A benchtop pipetting machine presses 96 tips on at once. Its head hangs in front of an upright plate, but is guided and driven behind it. Design that plate; 200 a year.

Heights are from the plinth it stands on, x from the centre plane.

- Two guide rails, 15 mm wide and 222 mm long, stand on the back at x ±40, middle at 335 mm. The left one sets the head upright.
- Two head arms, 6 mm thick at x ±65, pass through and sweep heights 233 to 435 mm.
- Upper carriages travel from 322.5 to 424.5 mm, the lower ones 77 mm beneath.
- Load: a 128 N·m couple on the carriages.
- Ribs, 12 mm thick, stand behind at x ±118.2.
- Covers 252 mm wide butt on both faces, in front with 3 mm walls; a cap stands on the top edge at 507 mm.
- Cables pass in 20 mm grommets at (0, 31) and (-88, 473).
- Four M4 screws hold the hood from behind, at x ±102, heights 251 and 498 mm.
- The back carries a controller board on six M3 standoffs, at x -105 and -35, heights 48, 123 and 198 mm, and an M4 earth screw at (100, 41).
- An M5 sensor for the lift passes through at (0, 441); a cable clip sits in front, on an M3 screw at (-79, 411).

The plate must carry the rails, yet let the arms through beside them. I mill it from 8 mm 6061-T6, 252 x 507 mm, and anodise it. Anodising insulates, so a 12 mm circle round the earth screw's hole is masked on the back and stays bare.

Each slot is 14 mm wide and runs from 220 to 443 mm. Its straight part ends at 436 mm, so the square-cornered arms never reach the round ends.

The strip between the slots is 116 mm wide and takes the couple. Held at the slot ends, it sees 128,000 / 223 = 574 N there, and at most 574 x 127.5 = 73 N·m, at the lower carriages. Less two rail screw holes, that is 73,000 / (110 x 8² / 6) = 62 MPa.

Two reamed holes, 160 mm apart, take 5 mm dowels. The left rail lies against them, so it needs no adjusting.

The rib screws are countersunk from the front. Their 11.2 mm heads reach x = 123.8, under the hood's wall, which starts at 123; proud heads would hold the hood off.

The part in OpenSCAD (millimetres):

```openscad
// Column plate.

$fn = 96;
eps = 0.01;

function pair(half, about = 0) = [about - half, about + half];
function row(pitch, count, about = 0) = [for (k = [0 : count - 1]) about + pitch * (k - (count - 1) / 2)];

// Heights are measured from the ground; the plate stands on the floor
FOOT_H = 4;
PLINTH_T = 15;
FLOOR = FOOT_H + PLINTH_T;
BODY_W = 252;
COLUMN_T = 8;
COLUMN_TOP = 526;
SLOT_X = 65;
SLOT_W = 14;
SLOT_Z = [239, 462];
CABLE_HOLE = 20;
CABLE_PORTS = [[0, 50], [-88, 492]];
SHEET = 1.5;
PLATE = 12;
COVER_PLAY = 0.3;
RIB_X = BODY_W / 2 - SHEET - COVER_PLAY - PLATE / 2;
DOWEL_D = 5;
DOWEL_TIGHT = DOWEL_D - 0.02;
LIFT_GUIDE_W = 15;
LIFT_GUIDE_PITCH = 40;
LIFT_GUIDE_HOLES = 6;
SENSOR_D = 5;
LIFT_UP = 40;
LIFT_RAIL_X = 40;
LIFT_RAIL_Z = 354;
LIFT_H = 122;
LIFT_Z = 304;
TIE_Z = LIFT_Z + LIFT_H + LIFT_UP;
HOOD_DUCT_X = -88;
SILL_X = 102;
CONTROLLER_X = -70;
CONTROLLER_Z = 142;
COLUMN_EARTH_X = 100;
COLUMN_EARTH_Z = 60;
CLIP_REACH = 9;

// Screws
CLEARANCE_4 = 4.5;
CLEARANCE_5 = 5.5;
SUNK_D = 5;
SUNK_HEAD = 11.2;
SUNK_HIGH = 3.1;
STANDOFF_D = 3;
STANDOFF_L = 4;

COLUMN_SCREW_ZS = [48, 68, 290, 370, 450];


// Holes through the plate, at each x and height
module bore(d, xs, zs) {
    for (x = xs, z = zs)
        translate([x, 0, z - FLOOR])
            rotate([90, 0, 0])
                cylinder(d = d, h = COLUMN_T + 2 * eps, center = true);
}

// Blind holes from the back
module sink(d, depth, xs, zs) {
    for (x = xs, z = zs)
        translate([x, COLUMN_T / 2 + eps, z - FLOOR])
            rotate([90, 0, 0])
                cylinder(d = d, h = depth + eps);
}

// 90 degree countersinks in the front
module countersink(xs, zs) {
    for (x = xs, z = zs)
        translate([x, -COLUMN_T / 2 - eps, z - FLOOR])
            rotate([-90, 0, 0])
                cylinder(r1 = SUNK_HEAD / 2 + eps, r2 = SUNK_D / 2, h = SUNK_HIGH + eps);
}

difference() {
    translate([-BODY_W / 2, -COLUMN_T / 2, 0])
        cube([BODY_W, COLUMN_T, COLUMN_TOP - FLOOR]);

    // Slots and cable ports
    for (x = pair(SLOT_X))
        hull()
            bore(SLOT_W, [x], [SLOT_Z[0] + SLOT_W / 2, SLOT_Z[1] - SLOT_W / 2]);
    for (port = CABLE_PORTS)
        bore(CABLE_HOLE, [port[0]], [port[1]]);

    // Column screws
    bore(CLEARANCE_5, pair(RIB_X), COLUMN_SCREW_ZS);
    countersink(pair(RIB_X), COLUMN_SCREW_ZS);

    // Hood screws
    bore(CLEARANCE_4, pair(SILL_X), [270, 517]);

    // Tapped holes: lift rail, column earth, column clip
    bore(3, pair(LIFT_RAIL_X), row(LIFT_GUIDE_PITCH, LIFT_GUIDE_HOLES, LIFT_RAIL_Z));
    bore(4, [COLUMN_EARTH_X], [COLUMN_EARTH_Z]);
    bore(3, [CLIP_REACH + HOOD_DUCT_X], [430]);

    // Rail dowels; the left lift rail lies against them
    bore(DOWEL_TIGHT, [(LIFT_GUIDE_W + DOWEL_D) / 2 - LIFT_RAIL_X], pair(80, LIFT_RAIL_Z));

    // Lift sensor
    bore(SENSOR_D, [0], [TIE_Z - 6]);

    // Standoffs of the controller
    sink(STANDOFF_D, STANDOFF_L + 1, pair(35, CONTROLLER_X), row(75, 3, CONTROLLER_Z));
}
```
